- One half of the toy blaster that a robot figure holds; it should look like a detailed science-fiction gun in mirror silver.
- Datum: the axis of the fist's socket, at the top of the fist.
- Fist: a socket 7 mm square and 12.3 mm deep. In the fist's outer half a sprung ridge, 5.8 mm down, stands 2.95 mm from the axis and has to click.
- The other half meets this one on the middle plane. Its two 5.5 mm bosses, with pilot holes, stand 1 mm proud, 25 mm behind and 10 up, and 17.5 ahead and 9.4 up. Two tapping screws, 2.6 x 8 mm with 4.9 mm heads, go in from this side.
- A clear light guide, 3 mm square, rises along the axis and turns forward 4 mm above the fist.
- Muzzle insert: 9.6 mm across, with an 11.2 mm flange from 35.6 to 37 mm ahead.
- The whole weapon may weigh 15 g. Children will drop it.
- 200,000 a year.

With 15 g for the whole weapon, each half is a hollow shell with walls of 1.6 mm, or 2.2 mm at the rear. ABS survives drops and takes the metallised finish. The sight, cooling ribs, top rib and dome are all shaped to draw sideways, so the detail costs no slides. The room inside runs on into the sight, the dome and the front block. Solid, the first two would be about 5 mm thick and the block about 4 mm; they would sink as they cool, and a mirror finish shows every hollow. Their walls are 1.6 to 2.4 mm, with 1.6 mm left under the dome's groove. Only the block's bars, 2.4 mm wide, stay solid.

The inside is mostly seats. A channel 1.55 mm deep in this half, and the same in the other, lead the light guide with 0.05 mm to spare. A groove traps the muzzle's flange, so neither insert needs glue.

Half of the peg belongs to this piece: 6.8 mm wide and 3.4 mm deep, which gives the finished peg 0.2 mm of play in its socket. Notches about 0.5 mm deep in its sides take the right fist's ridge; in the left fist, the other half's notches do.

Two tubes receive the other half's bosses, and the screw heads sink into wells on this side. The gate is at the end of the peg, hidden in the fist.

The model, in build123d:

```python
"""Blaster inner, from the top of the fist: x is backward, y up, and this half lies below z = 0."""

from contextlib import contextmanager
from functools import cache
from itertools import groupby
from math import atan2, cos, degrees, hypot, pi, radians, sin, tan
from build123d import *

def rect(x0, x1, y0, y1):
    return [(x0, y0), (x1, y0), (x1, y1), (x0, y1)]


def both(half):
    """A symmetric outline from its right half."""
    return half + [(-x, *rest) for x, *rest in reversed(half) if x]


WALL = 1.6
DRAFT = 1.5
SLOPE = tan(radians(DRAFT))
PILOT, SCREW_HOLE, BOSS_D, WELL_D, TUBE_D = 2.1, 2.8, 5.5, 5.4, 7.8
SPIGOT, SCREW_SEAT = 1.0, 2.4  # a boss's reach into the other half, and the height of the screw's seat there
PEG = 7
PEG_L = 12
GUIDE = 3
CATCH_Y = -5.8
CATCH_BITE = 0.45
BORE_Y = 4
MUZZLE_X = -37
MUZZLE_D = 9.6
RECEIVER = [(-3, 1.2), (29, 3), (33, 8), (33, 17), (24, 18.2), (-3, 16.2)]
FORESTOCK = [(-34, -1), (-14.5, -1), (-12.5, 1), (3, 1), (3, 14), (-22, 13.6), (-34, 9.5)]
BLASTER_SCREWS, BLASTER_SEAT = [(25, 10), (-17.5, 9.4)], 3.4
MOULDED_RUN = 0.2


def inset(points, by):
    """The corners of an outline, drawn either way round, with its sides moved in by one distance or by one each."""
    spots = [Vector(p[:2]) for p in points]
    steps = by if isinstance(by, list) else [by] * len(spots)
    way = 1 if sum(a.cross(b).Z for a, b in zip(spots, spots[1:] + spots[:1])) > 0 else -1
    inward = [Vector(0, 0, way).cross(b - a).normalized() for a, b in zip(spots, spots[1:] + spots[:1])]
    corners = []
    for k, spot in enumerate(spots):
        a, b, p, q = inward[k - 1], inward[k], steps[k - 1], steps[k]
        turn = a.cross(b).Z
        shift = a * p if abs(turn) < 1e-6 else Vector(p * b.Y - q * a.Y, q * a.X - p * b.X) / turn
        corners.append((spot + shift, turn * way > 0))
    return corners


def shrunk(points, by):
    return [(spot.X, spot.Y) for spot, _ in inset(points, by)]


def contour(points, by=0.0, r=0.0, height=lambda p: 0):
    """An outline moved in by so much, with its corners rounded by r or by their own third number."""
    corners, turns, edges = inset(points, by), [], []
    for k, (spot, convex) in enumerate(corners):
        back, on = corners[k - 1][0] - spot, corners[(k + 1) % len(corners)][0] - spot
        radius = points[k][2] if len(points[k]) > 2 else r
        if not radius:
            turns.append([spot])
            continue
        half = radians(back.get_angle(on)) / 2
        reach = max(radius - (by if convex else -by), 0.2) / tan(half)
        reach = reach if len(points[k]) > 2 else min(reach, 0.45 * back.length, 0.45 * on.length)
        middle = (back.normalized() + on.normalized()).normalized() * reach * (1 - sin(half)) / cos(half)
        turns.append([spot + back.normalized() * reach, spot + middle, spot + on.normalized() * reach])
    turns = [[Vector(p.X, p.Y, height(p)) for p in turn] for turn in turns]
    for turn, following in zip(turns, turns[1:] + turns[:1]):
        edges += [Edge.make_three_point_arc(*turn)] if len(turn) > 1 else []
        edges.append(Edge.make_line(turn[-1], following[0]))
    return Wire(edges)


def between(a, b):
    """The face between two edges: a plane or a cone where it can be."""
    if a.geom_type == GeomType.LINE:
        if abs((a @ 1 - a @ 0).cross(b @ 0 - a @ 0).normalized().dot(b @ 1 - a @ 0)) < 1e-7:
            return Face(Wire.make_polygon([a @ 0, a @ 1, b @ 1, b @ 0]))
    elif (b.arc_center - a.arc_center).cross(a.normal()).length + a.normal().cross(b.normal()).length < 1e-7:
        return Face.revolve(Edge.make_line(a @ 0, b @ 0), degrees(a.length / a.radius), Axis(a.arc_center, (a @ 0 - a.arc_center).cross(a % 0)))
    return Face.make_surface_from_curves(a, b)


def ruled(wires):
    """The solid between outlines of as many edges each."""
    sides = [between(a, b) for low, high in zip(wires, wires[1:]) for a, b in zip(low.edges(), high.edges())]
    return Solid(Shell([Face(wires[0]), *sides, Face(wires[-1])]))


WAITING = []  # for each open builder, the features that it has yet to take


@contextmanager
def in_one_go():
    """Features that follow each other are added, or cut, together."""
    WAITING.append([])
    yield
    for mode, features in groupby(WAITING.pop(), lambda feature: feature[0]):
        add([solid for _, shape in features for solid in shape.solids()], mode=mode)


def Feature(solid, twin=False, lying=False, mode=Mode.ADD):
    """A solid that is added or cut; twin gives it on both sides of x = 0, and lying exchanges its x and y."""
    solid = solid.mirror(Plane((0, 0, 0), z_dir=(1, -1, 0))) if lying else solid
    WAITING[-1].append((mode, Compound([solid, solid.mirror(Plane.YZ)]) if twin else solid))


def Plate(points, top, bevel=(0, 0), r=0.0, base=0.0, wall=0.0, tilt=(0, 0), draft=DRAFT, **how):
    """A drafted block with a bevel (rise, run) round its top; tilt is the top's rise along x and y from the outline's middle. With wall, the room inside it."""
    middle = sum((Vector(p[:2]) for p in points), Vector()) / len(points)
    rise, run = bevel
    if wall and rise:
        lean = atan2(run, rise)
        rise, run = max(rise - wall * (1 - tan(lean / 2)), 0.3), max(run - wall * (1 - tan(pi / 4 - lean / 2)), 0.3)
    top -= wall * hypot(1, *tilt)
    level = lambda drop: lambda p: top - drop + (p - middle).dot(Vector(tilt))
    taper = wall + (max(level(rise)(Vector(p[:2])) for p in points) - base) * tan(radians(draft))
    wires = [contour(points, wall, r, lambda p: base), contour(points, taper, r, level(rise))]
    Feature(ruled(wires + ([contour(points, taper + run, r, level(0))] if rise else [])), **how)


def Pocket(points, floor, top=45.0, r=0.0, tilt=(0, 0), draft=DRAFT, mode=Mode.SUBTRACT, **how):
    """A cut that widens upward from its floor: a recess in a skin, or a rib in a core."""
    middle, spread = sum((Vector(p[:2]) for p in points), Vector()) / len(points), (top - floor) * tan(radians(draft))
    level = lambda height: lambda p: height + (p - middle).dot(Vector(tilt))
    Feature(ruled([contour(points, 0, r, level(floor)), contour(points, -spread, r, level(top))]), mode=mode, **how)


def Pad(points, top, edge, r=0.0, base=0.0, wall=0.0, tilt=None, draft=DRAFT, **how):
    """A drafted block whose top edge is rounded; tilt as for a plate. With wall, the room inside it."""
    with BuildPart() as pad:
        add(ruled([contour(points, wall + (z - base) * tan(radians(draft)), r, lambda p: z) for z in (base, top + 5 if tilt else top - wall)]))
        if tilt:
            slant(sum((Vector(*p[:2], top) for p in points), Vector()) / len(points), (-tilt[0], -tilt[1], 1), wall)
        fillet(pad.faces().sort_by(Axis.Z)[-1].edges(), max(edge - wall, 0.3))
    Feature(pad.part, **how)


def Post(at, d, start, end, draft=0.6, **how):
    """A round boss, pin or hole, d across at z = start and narrowing toward z = end (widening, if draft is negative)."""
    far = d / 2 - abs(end - start) * tan(radians(draft))
    seat = Plane((*at, start), x_dir=(cos(1), sin(1), 0), z_dir=(0, 0, end - start))
    Feature(Solid.make_cone(d / 2, far, abs(end - start), seat) if draft else Solid.make_cylinder(d / 2, abs(end - start), seat), **how)


def Barrel(steps, at=0.0, **how):
    """Half of a turned shape that lies on the parting plane along y: steps are (y, radius). Its end faces are coned for draft."""
    line = [(steps[0][0] - steps[0][1] * SLOPE, 0), *steps, (steps[-1][0] + steps[-1][1] * SLOPE, 0)]
    Feature(Solid.revolve(Face(Wire.make_polygon([(at + r, y) for y, r in line])), 180, Axis((at, 0, 0), (0, -1, 0))), **how)


def Turned(profile, at=(0, 0), **how):
    """A shape turned about z from an outline of (radius, z), with a third number where a corner is rounded."""
    section = Face(contour(profile)).rotate(Axis.X, 90).rotate(Axis.Z, 57)
    Feature(Solid.revolve(section, 360, Axis.Z).moved(Pos(at)), **how)


def slant(point, normal, wall):
    """Cuts away what lies beyond a slanted plane."""
    way = Vector(normal).normalized()
    split(bisect_by=Plane(Vector(point) - way * wall, z_dir=way), keep=Keep.BOTTOM)


def screw_wells(spots, seat=SCREW_SEAT):
    """In a skin: the wells that the screw heads sink into."""
    for spot in spots:
        Post(spot, WELL_D, seat, 45, draft=-0.6, mode=Mode.SUBTRACT)


def well_tubes(spots, seat=SCREW_SEAT):
    """In a core: the tubes round the wells, each with a socket for the other half's boss and the screw's hole."""
    for spot in spots:
        Post(spot, TUBE_D, 0, 45, draft=-0.6, mode=Mode.SUBTRACT)
    for spot in spots:
        Post(spot, BOSS_D + 0.15, 0, SPIGOT, draft=0)
        Post(spot, SCREW_HOLE, SPIGOT, seat, draft=0)


def spigots(spots):
    """In a skin: the ends of the screw bosses, which locate in the other half."""
    for spot in spots:
        Post(spot, BOSS_D, 0, -SPIGOT, draft=5)


def screw_bosses(spots, heights):
    """In a core: the bosses, with pilot holes up to the given heights."""
    for spot in spots:
        Post(spot, BOSS_D, 0, 45, draft=-0.6, mode=Mode.SUBTRACT)
    for spot, height in zip(spots, heights):
        Post(spot, PILOT, -SPIGOT, height, draft=0.6)


def moulding(skin, core):
    with BuildPart() as piece:
        add(skin)
        add(core, mode=Mode.SUBTRACT)
    return piece.part


def catch_outline():
    """The section of the leaf in the fist, from the middle of the peg's top; its ridge has ramps of 41 degrees."""
    ridge = (PEG - MOULDED_RUN) / 2 - CATCH_BITE
    return [(ridge + x, CATCH_Y + y) for y, x in both([(0.15, 0), (0.95, 0.7), (0.95, 1.5)])][::-1]


def weapon_peg():
    """Notched for the leaf in the fist."""
    half = (PEG - MOULDED_RUN) / 2
    Plate(rect(-half, half, -PEG_L, 2), half, (0.5, 0.5), 0.6, draft=0)
    Pocket(shrunk(catch_outline(), -0.07), -1, PEG, draft=0, twin=True)


def blaster_body(wall):
    with BuildPart() as body, in_one_go():
        Plate(RECEIVER, 7, (1.2, 1.2), 1, wall=wall + 0.6 * bool(wall))
        Plate(FORESTOCK, 6.6, (1.2, 1.2), 1, wall=wall)
        Plate([(-12, 1.6), (19, 2.6), (19, 13.4), (-12, 12.4)], 10, (2, 2), 1, wall=wall)
        Plate([(-38, -7.5), (-23, -9), (-14.8, -3), (-14.8, 3), (-38, 3)], 4.6, (1, 1), 1.5, wall=wall)  # under-barrel
    return body.part


@cache
def blaster_form(half):
    x, r = MUZZLE_X, MUZZLE_D / 2
    with BuildPart() as skin, in_one_go():
        add(blaster_body(0))
        Barrel([(x - 3.4, r + 1), (x - 2.6, r + 1.3), (x - 1.6, r + 1.3), (x - 1.3, r + 2.2), (x + 4.5, r + 2.2)], BORE_Y, lying=True)
        Plate(rect(25, 33.6, 15.5, 20.2), 6.7, (0.8, 0.8))  # rear sight
        Plate(rect(-20.5, 25.5, 13, 18.8), 2.1, (0.7, 0.7))  # top rib
        Pad(rect(-11, -1, 11, 17.3), 8.4, 2.4, 2.9)  # dome and its groove
        Pocket(rect(-6.4, -5.6, 16.5, 18), 2.6, 9)
        Plate(rect(-31, -20, 9, 13.8), 6.1, (0.6, 0.6))  # front block and its bars
        for at in (-29.6, -25.5, -21.4):
            Plate(rect(at - 1.2, at + 1.2, 12.5, 15.2), 5.9, (0.5, 0.5))
        for at in (5, 14):  # square recesses beside the rib
            Pocket(rect(at, at + 7, 15.3 + at / 20, 21), 2.4, 9)
        for at in (2, 6, 10, 14):  # cooling ribs
            Plate(rect(at - 1, at + 1, 4.6, 11), 10.8, (0.5, 0.5), base=9)
        Turned([(0, 5), (5, 5), (4.6, 11.5, 1.4), (2.2, 11.5), (2, 10.6), (0, 10.6)], (-6.5, 6.2))
        Plate(rect(-32, -22, 1.8, 5.6), 7.6, (0.7, 0.7), 1.5, base=5)
        weapon_peg()
        if half == "outer":
            spigots(BLASTER_SCREWS)
        else:
            screw_wells(BLASTER_SCREWS, BLASTER_SEAT)
    with BuildPart() as core, in_one_go():
        add(blaster_body(WALL))
        Plate(rect(26.6, 31.4, 14.6, 18.6), 5.1)  # the room runs on into the rear sight,
        Plate(rect(-9, -2.8, 8.6, 14.9), 6.4, (0.8, 0.8))  # into the dome, with a wall left under its groove,
        Plate(rect(-29.4, -21.6, 8.6, 12.2), 4.5)  # and into the front block, so that none of them sinks
        Barrel([(x - 5, r + 0.1), (x - 0.1, r + 0.1), (x - 0.1, r + 0.9), (x + 1.5, r + 0.9), (x + 1.5, r - 1), (x + 6, r - 1)], BORE_Y, lying=True)
        Plate(rect(-GUIDE / 2 - 0.05, GUIDE / 2 + 0.05, -PEG_L - 1, 5), GUIDE / 2 + 0.05, draft=0)
        Pocket(rect(3.6, 22.4, 14, 20), 1.1, 9)
        Pocket(rect(-20.2, -14.8, BLASTER_SCREWS[1][1], 14), 0, 9)
        if half == "outer":
            screw_bosses(BLASTER_SCREWS, (5.4, 5.2))
        else:
            well_tubes(BLASTER_SCREWS, BLASTER_SEAT)
        Plate(rect(x, 1, BORE_Y - GUIDE / 2 - 0.05, BORE_Y + GUIDE / 2 + 0.05), GUIDE / 2 + 0.05, draft=0)
    return skin.part, core.part


shape = moulding(*blaster_form("inner"))

with BuildPart() as piece:
    mirror(shape, Plane.XY)

result = piece.part
```
